A 550 kg machine stands on a welded floor frame that a forklift picks up from either side. Design the piece that receives one fork; the frame has two of them, so we need 300 a year.

Take the floor and the frame's middle line as datum. The piece runs across the full 820 mm of the frame and lies on the floor. A deck is welded on at 80 mm height. Frame rails, 80 mm wide and 80 mm high, butt against both long sides, with their centre lines 370 mm either side of the middle. They are cut to suit your width, which may be up to 180 mm. A 25 mm plate is welded to one long side over the middle 400 mm, just under the deck.

Forks are up to 125 mm wide and 45 mm thick. Each carries half the weight, 2.7 kN. The fork must not be able to slip out downward if the machine tilts.

A closed section does both jobs: the fork lifts against its top, and its floor keeps the machine on the fork when it tilts. Standard S235 hollow section, 160 x 80 x 5 mm, fits the 80 mm under the deck and leaves 150 x 70 mm inside. That is 25 mm more than the largest fork each way, or about 12 mm of play on each side.

Strength is not the limit. If the 2.7 kN acted at mid-length with support only at the ends, the moment would be 2.7 x 820 / 4 = 554 N m. On a section modulus of 63,500 mm3 that is about 9 MPa. The 5 mm wall also gives the rails and the thick plate something solid to weld to.

The tube is sawn square at 820 mm and left open at both ends, so forks enter from either side. It needs no holes.

The part in FreeCAD (millimetres):

```python
"""Fork tube. It lies along x from one sawn end at x = 0, so the frame's middle line is at x = 410; z = 0 is half its height, so the floor is at z = -40."""

import FreeCAD as App
import Part
from FreeCAD import Vector

TUBE, TUBE_WALL, TUBE_CORNER = 80, 5, 6
SKID_HALF = 410
FORK_WIDE = 160


def rounded_bar(wide, high, long, radius):
    """A bar along x from x = 0, with its four long edges rounded."""
    bar = Part.makeBox(long, wide, high, Vector(0, -wide / 2, -high / 2))
    return bar.makeFillet(radius, [e for e in bar.Edges if abs(e.CenterOfMass.x - long / 2) < 1e-3])


wide, long = FORK_WIDE, 2 * SKID_HALF
outside = rounded_bar(wide, TUBE, long, TUBE_CORNER)
inside = rounded_bar(wide - 2 * TUBE_WALL, TUBE - 2 * TUBE_WALL, long, TUBE_CORNER - TUBE_WALL)
tube = outside.cut(inside)

result = tube
Part.show(result)
```
